- Fixed sleeve in which the key plug of a window winder turns.
- Depths are along the lock's axis from the housing's sloping face; the axis rises 30° toward the room.
- Plug: 13 mm across, its head's shoulder at depth 1.95, a retaining clip behind from 18.6. A lug on it, 6.5 mm wide, reaches 7.7 mm from the axis at depths down to 3.8, and must stop a quarter turn either side of upright.
- Five wafers, 6 mm wide, spring out to 7.6 mm from the axis between depths 5 and 16. They must catch in three positions a quarter turn apart. The key's cuts differ in 0.6 mm steps, and a wafer on a cut one step wrong must still catch.
- Housing: two upright bosses for 2.9 mm tapping screws, 25 mm apart, ending level 1.25 mm above the axis point at depth 13. Screws come from below. The roof leaves a radius of about 9.3 mm.
- It bears the key's torque, and up to 180 N sideways on the plug's inner end. 60,000 a year.

The sleeve runs from depth 2 to 18.5 and so fills the space between the plug's shoulder and its clip. At 18 mm across it clears the roof by about 0.3 mm.

Four grooves, 6.2 mm wide and 7.6 mm from the axis, give the wafers a seat at every quarter turn. At the front a half ring, 7.9 mm in radius, lets the plug's lug swing; its ends lie 3.3 mm below the axis and stop the lug at 90° each way. The wall there is 1.1 mm.

The bosses are upright while the axis slopes, so the two lugs are cast at 30° to the axis. They then lie level, 2.5 mm thick with 3.2 mm holes, and the screws go straight up.

It is die-cast in zinc across its axis, with a slide for the bore. The slide's draft would leave a loose bore in which a wafer one step wrong might slip by. So the bore is reamed straight to 13.1 mm, and the lugs are drilled in the same jig.

CAD program (CadQuery, mm):

```python
"""Lock barrel. The plug's carrier, screwed up into the housing by two level lugs. Its bore is reamed straight, so that a wafer one cut wrong still catches.
z = 0 is the housing's sloping face; z points out of it along the lock's axis, so depths are negative, and y points up the slope."""

import math

import cadquery as cq

TILT = 30
PLAY = 0.2
LOCK_D = 16.5
BARREL_D = 18
LUG_X = 12.5
LUG_AT = 13
LUG_W = 7
LUG_T = 2.5
LUG_HOLE = 3.2
BORE_D = 13.1
PLUG_HEAD = 2
BARREL_END = 18.5
WAFER_R = 6.4
WAFER_W = 6
WAFER_LIFT = 1.2
GROOVE_R = WAFER_R + WAFER_LIFT
LUGS = cq.Plane(
    cq.Location((0, 0, -LUG_AT), (1, 0, 0), TILT - 90) * cq.Location((0, 0, LUG_T / 2))
)  # their seat on the barrel, level in the housing


def barrel_bore():
    """As cast: a bore with four grooves for the wafers, and half a ring for the plug's stop lug."""
    groove_w = WAFER_W + PLAY
    end = cq.Workplane("XY", origin=(0, 0, -BARREL_END))
    bore = (
        end.rect(groove_w, LOCK_D)
        .extrude(BARREL_END, taper=-0.6)
        .union(end.rect(LOCK_D, groove_w).extrude(BARREL_END, taper=-0.6))
        .intersect(end.circle(GROOVE_R).extrude(BARREL_END, taper=-0.6))
        .union(end.circle(BORE_D / 2 - 0.3).extrude(BARREL_END, taper=-0.6))
    )
    ring_r = GROOVE_R + 0.3
    ring_y = -WAFER_W / 2 - 0.3
    ring_x = math.sqrt(ring_r**2 - ring_y**2)
    ring = (
        cq.Workplane("XY", origin=(0, 0, -2 * PLUG_HEAD))
        .moveTo(-ring_x, ring_y)
        .threePointArc((0, ring_r), (ring_x, ring_y))
        .close()
        .extrude(2 * PLUG_HEAD)
    )
    return bore.union(ring)


reamed = True

lugs = cq.Workplane(LUGS).slot2D(2 * LUG_X + LUG_W, LUG_W).extrude(-LUG_T)
barrel = (
    cq.Workplane("XY", origin=(0, 0, -PLUG_HEAD))
    .circle(BARREL_D / 2)
    .extrude(-(BARREL_END - PLUG_HEAD))
    .union(lugs)
    .cut(barrel_bore())
)
if reamed:
    barrel = barrel.cut(cq.Workplane("XY").circle(BORE_D / 2).extrude(-BARREL_END))
    barrel = barrel.cut(
        cq.Workplane(LUGS)
        .pushPoints([(-LUG_X, 0), (LUG_X, 0)])
        .circle(LUG_HOLE / 2)
        .extrude(-LUG_T)
    )

result = barrel
```
